Carries the crank's worm shaft in a rotary table, and lets the user swing the worm out of its wheel. Lengths run outwards along the shaft from the worm's middle, in mm.

- Shaft: journal 11.97 across; thrust faces at 18 and, over a 1 mm washer, beyond 68.
- Wheel 38 and worm 18 across the tips, axes 26 apart in mesh; more than 28 apart when released.
- Housing: bore 22 H7 up to its face at 57. Its centre is 0.9 further from the wheel than the meshing worm's axis, and 1.5 lower. A slit and screw clamp it.
- An M5 screw with a 3.5 mm dog enters from below at 48, to limit travel.
- Oil drips from above at 35.
- A dial 36.5 across turns just outside 68 and is read here.
- Worm thrust 444 N; turned by fingers; 2,000 a year.

The housing's bore is 1.75 mm from the meshing axis, so a plain turned sleeve with its own bore that far off centre does the whole job. Turned back 120 degrees, it moves the worm to 28.6 mm from the wheel, which clears the teeth by 0.6.

Free-cutting steel suits the turning and milling. The shank is 21.99 across, a close fit, because a slit housing closes only a little. The wall is 3.2 mm on the thin side.

A groove 4 wide and 2 deep takes the dog. It lies mostly on the thick side, and its end stops the sleeve with the worm released. At the other end 30 degrees are spare, to close the mesh as the teeth wear.

Outside the housing is a collar 41 across with 56 ribs for the fingers. Beyond it, a ring 36.5 across is centred on the shaft, level with the dial, and carries the index line. A 3 mm port lets the oil in.

The model, in FreeCAD:

```python
"""Sleeve. z is the length from the worm's middle, but x = y = 0 is the axis of the housing's bore.
Drawn with the worm released and y up; in mesh it is turned 120 degrees about z."""

import FreeCAD as App
import Part
from FreeCAD import Vector
from math import acos, atan2, cos, degrees, hypot, radians, sin, tan

GRAVER, LINE_W = 60, 0.25  # graduations and index lines are fine vees: angle and width
LINE_DEEP = LINE_W / 2 / tan(radians(GRAVER / 2))
BOSS_FACE = 57
OIL_AT = 44.2
OIL_PORT = 3
MODULE = 1
TEETH = 36
WORM_PD = 16
WORM_AT = (MODULE * TEETH + WORM_PD) / 2
SLEEVE_START = 18
JOURNAL_D = 12
SLEEVE_D = 22
ECCENTRIC = 1.75
MESH_ANGLE = 120
SLEEVE_FIT = SLEEVE_D - 0.01  # h7 in H7, oiled: a close fit, as the iron boss bends little; the clamp screw takes 5 N m
SLEEVE_AT = WORM_AT - ECCENTRIC * cos(radians(MESH_ANGLE))
OIL_ALONG = (OIL_AT**2 - SLEEVE_AT**2) ** 0.5
KEEP_AT, KEEP_W, KEEP_DEEP, KEEP_CUTTER, KEEP_SPARE = 48, 4, 2, 32, 30  # groove for the set screw; its spare travel takes up backlash and wear
DOG_D = 3.5
DOG_GAP = 0.2
COLLAR_D, COLLAR_W, RIBS, RIB_CUTTER, RIB_DEEP = 41, 6, 56, 1.984, 0.4
DIAL_D = 36.5
SLEEVE_END = 68
INDEX_L = 3


def polar(radius, angle, z=0):
    return Vector(radius * cos(radians(angle)), radius * sin(radians(angle)), z)


def radial(angle, radius, z):
    """A placement that looks outward from the z axis."""
    turn = App.Rotation(polar(1, angle + 90), Vector(0, 0, 1), polar(1, angle), "ZXY")
    return App.Placement(polar(radius, angle, z), turn)


def turned(*outline):
    """A solid of revolution about z from (diameter, z) corners."""
    points = [Vector(d / 2, 0, z) for d, z in outline]
    profile = Part.Face(Part.makePolygon(points + points[:1]))
    return profile.revolve(Vector(0, 0, 0), Vector(0, 0, 1), 360)


def scribed(start, end):
    """An index line along x, sunk into z = 0."""
    corners = [(0, -LINE_DEEP), (LINE_W, LINE_DEEP), (-LINE_W, LINE_DEEP), (0, -LINE_DEEP)]
    vee = Part.Face(Part.makePolygon([Vector(start, y, z) for y, z in corners]))
    return vee.extrude(Vector(end - start, 0, 0))


def keep_groove():
    """Radius of the cutter's path, and its two angles. The far end stops on the set screw with the worm swung out."""
    path, tip = SLEEVE_D / 2 - KEEP_DEEP + KEEP_CUTTER / 2, SLEEVE_D / 2 - KEEP_DEEP + DOG_GAP
    corner = hypot(tip, DOG_D / 2)
    short = degrees(acos((corner**2 + path**2 - (KEEP_CUTTER / 2) ** 2) / (2 * corner * path)) - atan2(DOG_D / 2, tip))
    return path, 270 - MESH_ANGLE - KEEP_SPARE, 270 - short


shank, collar = SLEEVE_FIT, BOSS_FACE + COLLAR_W
sleeve = turned((0, SLEEVE_START), (shank - 1, SLEEVE_START), (shank, SLEEVE_START + 0.5), (shank, BOSS_FACE), (COLLAR_D, BOSS_FACE), (COLLAR_D, collar), (0, collar))

rib_at = (COLLAR_D + RIB_CUTTER) / 2 - RIB_DEEP
sleeve = sleeve.cut([Part.makeCylinder(RIB_CUTTER / 2, COLLAR_W, polar(rib_at, i * 360 / RIBS, BOSS_FACE)) for i in range(RIBS)])

dial = Part.makeCylinder(DIAL_D / 2, SLEEVE_END - collar, Vector(ECCENTRIC, 0, collar))
sleeve = sleeve.fuse(dial).removeSplitter()
sleeve = sleeve.cut(Part.makeCylinder(JOURNAL_D / 2, 2 * SLEEVE_END, Vector(ECCENTRIC, 0, 0)))

index_at = (
    App.Placement(Vector(ECCENTRIC, 0, 0), App.Rotation())
    * radial(90 - MESH_ANGLE, DIAL_D / 2, SLEEVE_END)
    * App.Placement(Vector(0, 0, 0), App.Rotation(Vector(0, 0, 1), 90))
)
sleeve = sleeve.cut(scribed(-INDEX_L, 0).transformed(index_at.toMatrix()))

oil_at = radial(90 - MESH_ANGLE, SLEEVE_D / 2, OIL_ALONG)  # lies under the body's oil way while the worm is in mesh
oil = Part.makeCylinder(OIL_PORT / 2, SLEEVE_D / 2, Vector(0, 0, -SLEEVE_D / 2))
sleeve = sleeve.cut(oil.transformed(oil_at.toMatrix()))

path, start, end = keep_groove()
middle, cutter, floor = (start + end) / 2, KEEP_CUTTER / 2, KEEP_AT - KEEP_W / 2
inner, outer = path - cutter, path + cutter
slot = Part.Wire([
    Part.Arc(polar(inner, start, floor), polar(inner, middle, floor), polar(inner, end, floor)).toShape(),
    Part.Arc(polar(inner, end, floor), polar(path, end, floor) + polar(cutter, end + 90), polar(outer, end, floor)).toShape(),
    Part.Arc(polar(outer, end, floor), polar(outer, middle, floor), polar(outer, start, floor)).toShape(),
    Part.Arc(polar(outer, start, floor), polar(path, start, floor) + polar(cutter, start - 90), polar(inner, start, floor)).toShape(),
])
sleeve = sleeve.cut(Part.Face(slot).extrude(Vector(0, 0, KEEP_W)))

result = sleeve
Part.show(result)
```
